A servo that swings a waterjet's reverse bucket has to be held beside a stringer, whose outer face is 63 mm to starboard of the jet's axis and has two pilot holes 25 mm below that axis, 65 and 120 mm forward of the transom. The servo's shaft points inboard, 81.9 mm above the axis and 74.8 mm forward; its ears seat on a plane 95 mm to starboard, with screws 20 mm aft and 56 mm forward of the shaft, and its 66 × 30 mm case, from 15 mm aft to 51 mm forward of the shaft, reaches outboard through that plane. At stall its 7 N m on a 45 mm horn pulls a push rod fore and aft, 70 mm to starboard of the axis, with 156 N in mid-stroke and up to 197 N at the ends, where the horn has swung 35°, its arm on the rod is down to 35.6 mm and the rod is 45 mm above the axis, in damp salt air; one is needed for each of 12 boats a year.

The servo sits higher and further out than the stringer, so the bracket steps out and up: a 6 mm foot on the stringer, an 8 mm web outward, and a 10 mm wall that rises to the servo. All are 88 mm long, in the direction of the rod's pull. Printed in PA12, this is one piece with no joints to work loose.

The rod runs only 7 mm from the stringer's face, so it hardly twists the bracket. Its height above the screws matters more: 197 N × 70 mm, shared by two screws 55 mm apart, puts about 250 N on each, plus 98 N of direct shear.

The case passes through a window 0.8 mm larger than itself each way. The ears take tapping screws in 3.3 mm pilot holes, where the wall's 10 mm gives the threads depth. The foot has 4.5 mm clearance holes.

The part in build123d (millimetres):

```python
"""Bucket bracket, drawn from the jet's axis at the transom: x to port, y up, z forward along the jet."""

import math
from build123d import *

KNUCKLE = 190  # hull and deck are bonded at this level
DRAFT = 3  # degrees, of topsides and transom
FRAMING_T = 10
STRINGER_IN = 53
JET_Z = 64
PIVOT_AT = -95
LEVER = 45
ROD_L = 170
STEER_RANGE = 30
BUCKET_RANGE = 70
BUCKET_ROD_X = -70


def tan(degrees):
    return math.tan(math.radians(degrees))


def polar(r, degrees):
    return r * math.cos(math.radians(degrees)), r * math.sin(math.radians(degrees))


def frame(origin, x_dir, z_dir):
    return Plane(origin, x_dir, z_dir).location


JET = Pos((KNUCKLE - JET_Z) * tan(DRAFT), 0, JET_Z) * Rot(0, -DRAFT, 0) * frame((0, 0, 0), (0, 1, 0), (1, 0, 0))
ON_Z = (Align.CENTER, Align.CENTER, Align.MIN)
CLEARANCE = {3: 3.4, 4: 4.5, 5: 5.5, 6: 6.6, 8: 9}


def up(z):
    """The frame of a face at height z that looks up."""
    return Pos(0, 0, z)


def post(place, d, length, mode=Mode.ADD):
    """A round boss, or a flat-bottomed hole, from place along its z."""
    with Locations(place):
        Cylinder(d / 2, length, align=ON_Z, mode=mode)


def block(x, y, z, mode=Mode.ADD):
    """A box between two values of x, of y and of z."""
    with Locations((sum(x) / 2, sum(y) / 2, sum(z) / 2)):
        Box(abs(x[1] - x[0]), abs(y[1] - y[0]), abs(z[1] - z[0]), mode=mode)


def linkage(lever, swing):
    """Where a rod's two eyes lie, as (across, along the jet), and its servo's axis. Horn and lever point at each other, so the rod hardly leaves its line."""
    half = math.radians(swing)
    skew = LEVER * (1 - math.cos(half))
    axis = (2 * LEVER - skew, PIVOT_AT + math.sqrt(ROD_L ** 2 - skew ** 2))
    across, along = polar(LEVER, lever)
    return (across, PIVOT_AT + along), (axis[0] - across, axis[1] + along), axis


STEER_EYE, STEER_HORN, STEER_AXIS = linkage(0, STEER_RANGE)
BUCKET_EYE, BUCKET_HORN, BUCKET_AXIS = linkage(BUCKET_RANGE / 2, BUCKET_RANGE / 2)
BRACKET_SCREWS = [(-25, 65), (-25, 120)]
PIN_L = 7
across = lambda x: Pos(x, 0, 0) * Rot(0, math.copysign(90, x), 0)  # a face at x that looks away from the middle
SERVO = dict(top=-7.5, flange=-21.5, bottom=-63.5, ears=(-20, 56), x=(-15, 51), width=30)
BUCKET_SERVO = JET * frame((BUCKET_ROD_X - PIN_L / 2, BUCKET_AXIS[0], BUCKET_AXIS[1]), (0, 0, 1), (1, 0, 0))
SERVO_EARS = [(x, 0) for x in SERVO["ears"]]
STRINGER_OUT, BRACKET_T, SHELF_T = STRINGER_IN + FRAMING_T, 6, 10


def servo_bracket(servo, side, blocks):
    """A foot on the stringer's outer face, the blocks that lead up from it, and a shelf with a window for the servo."""
    place, span = JET.inverse() * servo, (STEER_AXIS[1] - 26, STEER_AXIS[1] + 62)
    with BuildPart() as part:
        for x, y in blocks:
            block([side * v for v in x], y, span)
        with BuildSketch(Plane(place * up(SERVO["flange"] - SHELF_T))):
            with Locations((sum(SERVO["x"]) / 2, 0)):
                Rectangle(span[1] - span[0], 40)
        extrude(amount=SHELF_T)
        with BuildSketch(Plane(place * up(SERVO["bottom"]))):
            with Locations((sum(SERVO["x"]) / 2, 0)):
                Rectangle(SERVO["x"][1] - SERVO["x"][0] + 0.8, SERVO["width"] + 0.8)
        extrude(amount=-SERVO["bottom"], mode=Mode.SUBTRACT)
        for x, y in SERVO_EARS:
            post(place * Pos(x, y, SERVO["flange"] - SHELF_T), 3.3, SHELF_T, Mode.SUBTRACT)
        for y, z in BRACKET_SCREWS:
            post(Pos(0, y, z) * across(side * STRINGER_OUT), CLEARANCE[4], BRACKET_T, Mode.SUBTRACT)
    return part.part


shelf = -BUCKET_ROD_X + PIN_L / 2 - SERVO["flange"]

result = servo_bracket(BUCKET_SERVO, -1, [((STRINGER_OUT, STRINGER_OUT + BRACKET_T), (-40, 8)), ((STRINGER_OUT, shelf + SHELF_T), (0, 8)), ((shelf, shelf + SHELF_T), (0, BUCKET_AXIS[0] - 19))])
```
